This wall closes the front of a welded aluminium hull that works under 5 m of water. We build 20 a year.

Measure from the hull's centre plane, left positive, and from the underside of the floor. The side walls' inner faces are at -296 and +296. The floor is 4 thick and butts against the back of this wall; the deck lies on top at 220.

Three threaded tubes pass through the wall and are welded in, all at height 98: two of 80 outside diameter at -180 and +20, and one of 122 at +178. They carry the charging socket, the operator's cable and a service opening. Caps are screwed on them by hand or wrench, so the only real load is the water. All joints must be tight from outside.

Water pressure sets the thickness. Between floor and deck the wall spans 216 mm, and as a clamped strip it sees 0.5 x 0.049 x (216 / 5)² = 46 MPa at 5 mm. Welding softens 5052 to about 65 MPa, so 5 mm holds; 4 mm would see 71 MPa and yield.

It is a flat blank, 592 x 220, laser-cut from 5052-H32, which welds well and stands up to water. It needs no bends, because the side walls, floor and deck support all four edges.

The three holes are 0.4 mm larger than the tubes, 80.4 and 122.4, so that turned tubes drop in and can be squared before welding. The least metal between two holes is 57 mm, and 37 mm stays under the large one. That leaves room for a fillet weld round each tube.

The part in build123d (millimetres):

```python
"""Port wall. x runs to the left from the hull's centre plane, and z forward; y is the height above the ground, with the floor's underside at y = 122."""

from build123d import *

DECK_T = 6
DECK_Z = 348
WALL_Y = 326
SIDE_T = 30
INNER_Y, HULL_TOP = WALL_Y - SIDE_T, DECK_Z - DECK_T
PORT_T = 5
FLOOR_Z = 122
WELD_GAP = 0.4  # on the diameter of a hole that a turned or milled tube is welded into
PORT_Z, SERVICE_Y = 220, 178
PORTS = [(-180, 520), (20, 507)]  # place across the hull, and how far forward the tube ends, which this part doesn't use
STUB_THREAD = (80, 2)
SERVICE_THREAD = (122, 3)
WALL_H = HULL_TOP - FLOOR_Z

with BuildPart() as wall:
    with BuildSketch():
        with Locations((0, FLOOR_Z + WALL_H / 2)):
            Rectangle(2 * INNER_Y, WALL_H)
        with Locations(*[(y, PORT_Z) for y, _ in PORTS]):
            Circle((STUB_THREAD[0] + WELD_GAP) / 2, mode=Mode.SUBTRACT)
        with Locations((SERVICE_Y, PORT_Z)):
            Circle((SERVICE_THREAD[0] + WELD_GAP) / 2, mode=Mode.SUBTRACT)
    extrude(amount=PORT_T)

result = wall.part
```
